Job: pass the torque in a micro servo from the second gear to the final gear, stepping down 35:11 and then 25:8. The gear turns freely on a fixed 1.2 mm steel pin. Its underside is z 0 and rests on another gear's 3.2 mm hub; a wheel passes 0.3 mm below.

Both neighbours are on one line beside the pin, at centres of 6.1 ±0.05 mm:
- Driving pinion: 11 teeth, module 0.265, 20°, shift 0.2, tips 3.57 mm, roots 2.43 mm, up to z 2.05. A collar lies over it there.
- Driven gear: 25 teeth, module 0.365, 20°, shift -0.08, tips 9.75 mm, roots 8.22 mm, z 2.65 to 6.1. It can sink by 0.39 mm.

The cover stops the gear at z 6.15. It leaves 10.2 mm across up to z 2.8, and above that only 4.1 mm round the pin, open toward the driven gear. The driven teeth press with 25.5 N at stall and 48 N at worst, at up to 350 rpm. Greased, -10 to 50 °C; 500,000 a year.

A wheel of 35 teeth and a pinion of 8 are moulded as one piece, so no joint has to carry the torque between them. At worst the pinion sees 48 / (3.35 × 0.365) = 39 MPa before the form factor, and some 105 MPa with it. That asks for glass-filled nylon, PA6-GF30, and is near its limit when damp.

The wheel's tips are 9.65 mm across, which leaves 0.06 mm over the driving pinion's roots. Its face is 1.8 mm, 0.25 mm under the collar. The pinion runs up to z 6.0 to use nearly all of the driven face, with 0.15 mm of end play under the cover.

The wheel is dished on top to a 1.3 mm web, which evens out the wall thickness. The bore is 1.23 mm, with a 0.3 mm lead-in. Three gates feed the web from below, each in a 0.3 mm dimple, so that no scar touches the wheel underneath.

The part in build123d (millimetres):

```python
"""Third gear."""

import math
from build123d import *

RUN_PLAY = 0.03
GAP = 0.1
LEAD_IN = 0.3
PIN_CENTRES = 6.1
MOTOR_CENTRES = 5.7
PIN_D = 1.2
STAGES = [(0.2, MOTOR_CENTRES, 9, 0.55, 2.34, 47, 9.9, 0.03),
          (0.25, PIN_CENTRES, 10, 0.4, 3.16, 38, 10.05, 0.035),
          (0.265, PIN_CENTRES, 11, 0.2, 3.57, 35, 9.65, 0.035),
          (0.365, PIN_CENTRES, 8, 0.3, 3.86, 25, 9.75, 0.04)]
PRESSURE_ANGLE = 20
TIP_GAP = 0.06
THIRD_Z = 19.1
THIRD_TOP_Z = 25.1
THIRD_FACE = 1.8
THIRD_DISH_D = 7.0
THIRD_WEB = 1.3
GATES, GATE_R, GATE_D, GATE_SCAR, DIMPLE_D, DIMPLE_H = 3, 2.9, 0.5, 0.2, 1.2, 0.3  # each gate's scar lies sunk in a dimple
UP = (Align.CENTER, Align.CENTER, Align.MIN)
DOWN = (Align.CENTER, Align.CENTER, Align.MAX)


def polar(radius, degrees):
    return radius * math.cos(math.radians(degrees)), radius * math.sin(math.radians(degrees))


def involute(angle):
    return math.tan(angle) - angle


def gear_outline(teeth, module, shift, backlash, tip_d, root_r, tooth_at):
    """Involute teeth with round roots; one tooth points to the angle tooth_at."""
    alpha, step = math.radians(PRESSURE_ANGLE), 360 / teeth
    base_r, tip_r = module * teeth / 2 * math.cos(alpha), tip_d / 2
    half_tooth = (math.pi / 2 + 2 * shift * math.tan(alpha) - backlash / module / 2) / teeth
    foot_r = max(base_r, root_r + 0.2 * module)
    radii = [foot_r + (tip_r - foot_r) * (k / 4) ** 1.5 for k in range(5)]
    flank = [(r, math.degrees(half_tooth + involute(alpha) - involute(math.acos(base_r / r)))) for r in radii]
    with BuildSketch() as outline:
        with BuildLine():
            for k in range(teeth):
                middle = tooth_at + k * step
                rising = [polar(r, middle - half) for r, half in flank]
                falling = [polar(r, middle + half) for r, half in reversed(flank)]
                Spline(rising)
                ThreePointArc(rising[-1], polar(tip_r, middle), falling[0])
                Spline(falling)
                ThreePointArc(falling[-1], polar(root_r, middle + step / 2), polar(foot_r, middle + step - flank[0][1]))
        make_face()
    return outline.sketch


def pinion_outline(stage, mate_at):
    """The stage's pinion, with a tooth toward its wheel."""
    module, centres, teeth, shift, tip_d, _, wheel_tip_d, backlash = STAGES[stage]
    return gear_outline(teeth, module, shift, backlash, tip_d, centres - wheel_tip_d / 2 - TIP_GAP, mate_at)


def wheel_outline(stage, mate_at):
    """The stage's wheel, shifted to suit the centres, with a gap toward its pinion."""
    module, centres, pinion_teeth, pinion_shift, pinion_tip_d, teeth, tip_d, backlash = STAGES[stage]
    alpha, both = math.radians(PRESSURE_ANGLE), pinion_teeth + teeth
    working = math.acos(module * both / 2 * math.cos(alpha) / centres)
    shift = (involute(working) - involute(alpha)) * both / (2 * math.tan(alpha)) - pinion_shift
    return gear_outline(teeth, module, shift, backlash, tip_d, centres - pinion_tip_d / 2 - TIP_GAP, mate_at + 180 / teeth)


def gate_dimples(radius=GATE_R):
    """What is cut from a gear's underside, so that no gate scar stands out."""
    with BuildPart() as dimples:
        with PolarLocations(radius, GATES):
            Cone(DIMPLE_D / 2, DIMPLE_D / 2 - GAP, DIMPLE_H, align=UP)
            with Locations((0, 0, DIMPLE_H)):
                Cylinder(GATE_D / 2, GATE_SCAR, align=DOWN, mode=Mode.SUBTRACT)
    return dimples.part


stage = 2
driver_at = 180
driven_at = 180
face = THIRD_FACE
dish_d = THIRD_DISH_D
web = THIRD_WEB
height = THIRD_TOP_Z - THIRD_Z
shaft_d = PIN_D

with BuildPart() as gear:
    extrude(wheel_outline(stage, driver_at), amount=face, dir=(0, 0, 1))
    with Locations((0, 0, web)):
        Cone(dish_d / 2 - (face - web), dish_d / 2, face - web, align=UP, mode=Mode.SUBTRACT)
    extrude(pinion_outline(stage + 1, driven_at), amount=height, dir=(0, 0, 1))
    Cylinder((shaft_d + RUN_PLAY) / 2, height, align=UP, mode=Mode.SUBTRACT)
    chamfer(gear.faces().sort_by(Axis.Z)[0].inner_wires()[0].edges(), LEAD_IN)
    add(gate_dimples(), mode=Mode.SUBTRACT)

result = gear.part
```
